This is the visible top of a centrifuge's lid; we build 1,200 a year. A steel plate inside takes all heavy loads, and the shell is glued to it.

Datum is the hinge pin's axis, with y forward. The shell's lower edge lies 24 mm below the pin.

- Steel plate: 528 mm wide, from y = -5 to 538, top face 8 mm below the pin. Its side edges lean inwards by 4 degrees.
- Hinge forks on the plate, at x = ±189, rise 20 mm above the pin.
- Fixed hinge blocks, at x = ±189, are 42 mm wide, reach 9 mm behind the pin and 7 mm above it. The lid turns 65 degrees round them.
- A fixed rubber seal rings the chamber below, centred on x = 0, y = 255. Its outer shoulder slopes from 16.5 mm below the pin at a radius of 237 mm to 24 mm below at 246 mm.
- A clear rod, 20 mm across, comes through at x = 0, y = 255.
- The panel below the front edge is 456 mm wide, and the lid's middle should line up with it.

Hands lift at the front edge with up to 25 N. Ethanol wipes are daily. The material must not feed a fire. No injection mould over 350 mm is allowed.

At 536 mm wide the shell is too large for the permitted moulds, so it is thermoformed from flame-retardant ABS, with a 3 mm wall.

Forming asks for draft and round edges. The sides lean 4 degrees, which also matches the plate's edges, so the glue gap stays thin. Edges have a 12 mm radius, and the brow at the front is rounder still.

The top is one long arc, lowest at the front and 81 mm above the lower edge at its highest. It is stiffer than a flat sheet and leaves room for the hinge forks at the back. A raised middle, 446 mm wide, lines up with the panel and runs 19 mm further forward than the sides.

The rear wall would hit the hinge blocks, so two notches are routed there, 54 mm wide and 32 mm high. They leave 6 mm beside each block. A 20.2 mm hole takes the clear rod.

Between the notches a plain rear wall would hit the rubber seal. Its lower edge would swing 27.3 mm from the pin's axis and the seal comes within 24.2 mm, so from about 44 degrees of opening the edge would dig in, by up to 3 mm. This edge is therefore routed 5 mm higher over the middle 120 mm. There it swings 22.8 mm from the axis, which leaves 1.4 mm of air. The lid's liner, just inside the wall, overlaps the seal by 1.4 mm and needs relief there too: its designer is asked to cut away its lowest 5 mm over the same 120 mm.

The model, in CadQuery:

```python
"""Lid shell, shut. Here y runs to the back, and the hinge pin's axis lies at y = 575, z = 399."""

from math import radians, tan
import cadquery as cq

WIDTH = 770
DEPTH = 590
SHELL_T = 3
AXIS = cq.Vector(272, 320, 0)
LID_W = 536
CROWN_W = 446
LID_DRAFT = 4
RIM_Z = 375
LID_FRONT, TONGUE_FRONT, LID_BACK = 22, 3, 588
HINGE_X = 189
HINGE_W = 42
NOTCH_W = HINGE_W + 4
NOTCH_TOP = 407
SEAL_CUT_W, SEAL_CUT_H = 120, 5
GLASS_D = 20


def cushion(side, width, draft, radius, inset):
    """A side outline, as wide as width at the rim and drafted upwards, with all edges rounded."""
    half = [(width / 2 - inset - v * tan(radians(draft)), v) for v in (-200, 200)]
    if inset:
        side = side.offset2D(-inset, "intersection")[0]
    front = (
        cq.Workplane("XZ", origin=(0, WIDTH, RIM_Z))
        .polyline(half + [(-u, v) for u, v in half[::-1]])
        .close()
        .extrude(2 * WIDTH)
    )
    body = (
        cq.Workplane("YZ", origin=(-WIDTH, 0, 0))
        .add(side)
        .toPending()
        .extrude(2 * WIDTH)
        .intersect(front)
    )
    # the sharp corners: two at the bottom and one at the top of the back
    corners = body.edges("|X").filter(
        lambda e: e.Center().z < RIM_Z - 20 or e.Center().y > 500
    )
    return body.edges("not |X").add(corners).fillet(radius - inset)


def lid_side(front, brow, crest, back):
    """Side outline: a steep front, one long arc, and the drafted back."""
    low, lean = RIM_Z - 40, tan(radians(LID_DRAFT))
    nose, tail = (front + (brow - RIM_Z) * 0.4, brow), (LID_BACK - (back - RIM_Z) * lean, back)
    wire = (
        cq.Workplane("YZ", origin=(-WIDTH, 0, 0))
        .moveTo(*nose)
        .lineTo(front - 40 * 0.4, low)
        .lineTo(LID_BACK + 40 * lean, low)
        .lineTo(*tail)
        .threePointArc((420, crest), nose)
        .close()
        .val()
    )
    face = cq.Face.makeFromWires(wire)
    corner = cq.Workplane(obj=face).vertices(
        cq.selectors.NearestToPointSelector((-WIDTH, *nose))
    )
    return face.fillet2D(45, corner.vals()).outerWire()


def lid_form(inset):
    lid = cushion(lid_side(LID_FRONT, 404, 450, 446), LID_W, LID_DRAFT, 12, inset)
    crown = cushion(lid_side(TONGUE_FRONT, 416, 456, 451), CROWN_W, LID_DRAFT, 12, inset)
    return lid.union(crown)


above_rim = cq.Workplane("XY", origin=(0, 0, RIM_Z)).box(
    WIDTH, 2 * DEPTH + 20, 200, centered=(True, True, False)
)
notches = (
    cq.Workplane("XZ", origin=(0, DEPTH, RIM_Z))
    .pushPoints([(-HINGE_X, 0), (HINGE_X, 0)])
    .rect(NOTCH_W + 8, 2 * (NOTCH_TOP - RIM_Z))
    .extrude(12)
    .edges("|Y")
    .fillet(3.5)
)
# lets the rear wall's lower edge swing past the chamber's rubber seal
seal_cut = (
    cq.Workplane("XZ", origin=(0, DEPTH, RIM_Z))
    .rect(SEAL_CUT_W, 2 * SEAL_CUT_H)
    .extrude(12)
    .edges("|Y")
    .fillet(3.5)
)
glass_hole = (
    cq.Workplane("XY", origin=(0, AXIS.y, RIM_Z))
    .circle((GLASS_D + 0.2) / 2)
    .extrude(100)
)

result = (
    lid_form(0)
    .cut(lid_form(SHELL_T))
    .intersect(above_rim)
    .cut(notches)
    .cut(seal_cut)
    .cut(glass_hole)
)
```
